In a transfer switch's snap mechanism a steel slide moves 31.4 mm up and down from its middle, plus 0.6 overrun, and this outer frame plate guides it and carries the motor drive; 500 a year. With (depth, height) from the middle between the two crank axes, its 16 mm rollers stand midway at 16, -31 and -16, 31, each pressing sideways with about 1 kN (1 kN of drive x 120 mm / 62 mm, shared with a second plate), and an 8 mm drive pin reaches through to the slide and circles at 24.5 mm radius round 81, 0. M6 frame screws pass at -64, ±68 and 105, ±65, M6 motor studs sit at -34, ±65, two end switches take M3 screws at 3, -55.9 and 3, -68.9 and half a turn on, and an M8 earth bolt must be reachable at depth 74 under a housing that is 152 high inside and ends at -78.

Rollers set the material here. Each presses with 1 kN on an edge only 3.04 mm wide, which gives 0.418 x √(1,000 x 210,000 / (3.04 x 8)) = 1.2 GPa of contact pressure. Soft steel would dent, so the plate is C45, which can be hardened locally.

The outline and the plain holes are cut by laser from annealed sheet. The beam leaves a hard edge on C45, so the holes for the M3 threads, the M6 studs and the M8 nut are drilled. Only the two tracks are then milled and hardened, so the threads and press seats stay soft. The tracks are 16.2 mm wide, 0.2 more than the rollers, and 80 mm long: the stroke both ways, the overrun and the roller itself.

The drive pin's outer edge runs at a radius of 28.5 mm. A 60 mm opening leaves it 1.5 mm.

The plate is 149 mm high, which clears the inside of the housing by 1.5 mm above and below. One ear, 24 mm wide, reaches down out of the housing, with a seat for an M8 nut 13 mm below its underside. The earth bond can so be made with the housing on.

The model, in build123d:

```python
"""Left plate."""

from math import radians
from build123d import *

GA11 = 3.04
CLINCH = {4: (5.4, 7.9, 2), 5: (6.4, 8.7, 2), 6: (8.7, 11, 4), 8: (10.5, 12.7, 5.5)}
PLATE_HALF = 74.5
PLATE_FRONT = -94
PLATE_REAR = 118
FRONT_POSTS, REAR_POSTS, MOTOR_POSTS = ([(y, -z), (y, z)] for y, z in ((-64, 68), (105, 65), (-34, 65)))
EARTH_EAR, EARTH_EAR_W = (74, -91), 24  # of the left plate, for the frame's bond
RACK_MODULE = 2
HANDLE_TEETH = 20
HANDLE_R, HANDLE_SWING = RACK_MODULE * HANDLE_TEETH / 2, 90
STROKE = HANDLE_R * radians(HANDLE_SWING)
PIN_D = 8
GUIDE_PINS = [(16, -31), (-16, 31)]
GUIDE_PLAY = 0.2
OVERRUN = 0.6
ROLLER_D = 16
WHEEL_Y, WHEEL_PIN_R = 81, 24.5
MICRO_SCREWS = [(-6.5, -4), (6.5, -4)]
MICRO_PLUNGER = (2, 2, 1.6)  # across, stands out, travel; it switches within 0.6
END_PRESS = 1
X = Vector(1, 0, 0)
Y = Vector(0, 1, 0)


def rect(a0, a1, b0, b1, r=0):
    return rects(abs(a1 - a0), abs(b1 - b0), [((a0 + a1) / 2, (b0 + b1) / 2)], r)


def rects(w, h, places=((0, 0),), r=0):
    with BuildSketch() as sketch:
        with Locations(*places):
            RectangleRounded(w, h, r) if r else Rectangle(w, h)
    return sketch.sketch


def circles(d, places=((0, 0),)):
    with BuildSketch() as sketch:
        with Locations(*places):
            Circle(d / 2)
    return sketch.sketch


def slot(start, end, w):
    with BuildSketch() as sketch:
        SlotCenterPoint(((start[0] + end[0]) / 2, (start[1] + end[1]) / 2), end, w)
    return sketch.sketch


def pad(sketch, axis, start, end, draft=0, mode=Mode.ADD):
    """Extrudes a sketch along X (drawn in y, z), Y (x, z) or Z (x, y); with draft it narrows toward the end."""
    plane = Plane.YZ.offset(start) if axis is X else Plane.XZ.offset(-start) if axis is Y else Plane.XY.offset(start)
    way = axis * (end - start)
    solids = [Solid.extrude(plane * face, way) for face in sketch.faces()]
    if draft:
        solids = [solid.draft(solid.faces() - solid.faces().filter_by(plane), Plane(plane.origin, z_dir=way), draft) for solid in solids]
    add(solids, mode=mode)


def pocket(sketch, axis, start, end, draft=0):
    pad(sketch, axis, start, end, draft, Mode.SUBTRACT)


END_SWITCH_AT = (GUIDE_PINS[0][0] - ROLLER_D / 2 + END_PRESS - MICRO_PLUNGER[1], GUIDE_PINS[0][1] - STROKE)


def guide_slots():
    """The milled and hardened tracks of the slide's rollers."""
    reach = STROKE + OVERRUN - GUIDE_PLAY / 2
    return Sketch() + [slot((y, z - reach), (y, z + reach), ROLLER_D + GUIDE_PLAY) for y, z in GUIDE_PINS]


with BuildPart() as part:
    pad(rect(PLATE_FRONT, PLATE_REAR, -PLATE_HALF, PLATE_HALF, 4), X, 0, GA11)
    pad(Pos(EARTH_EAR) * rect(-EARTH_EAR_W / 2, EARTH_EAR_W / 2, -EARTH_EAR_W / 2, EARTH_EAR_W, 5), X, 0, GA11)
    pocket(circles(CLINCH[8][0], [EARTH_EAR]), X, 0, GA11)
    pocket(guide_slots(), X, 0, GA11)
    pocket(circles(2 * WHEEL_PIN_R + PIN_D + 3, [(WHEEL_Y, 0)]), X, 0, GA11)
    pocket(circles(6.2, FRONT_POSTS + REAR_POSTS), X, 0, GA11)
    pocket(circles(6, MOTOR_POSTS), X, 0, GA11)
    for turn in (0, 180):
        pocket(Rot(0, 0, turn) * Pos(END_SWITCH_AT) * Rot(0, 0, -90) * circles(3, MICRO_SCREWS), X, 0, GA11)

result = part.part
```
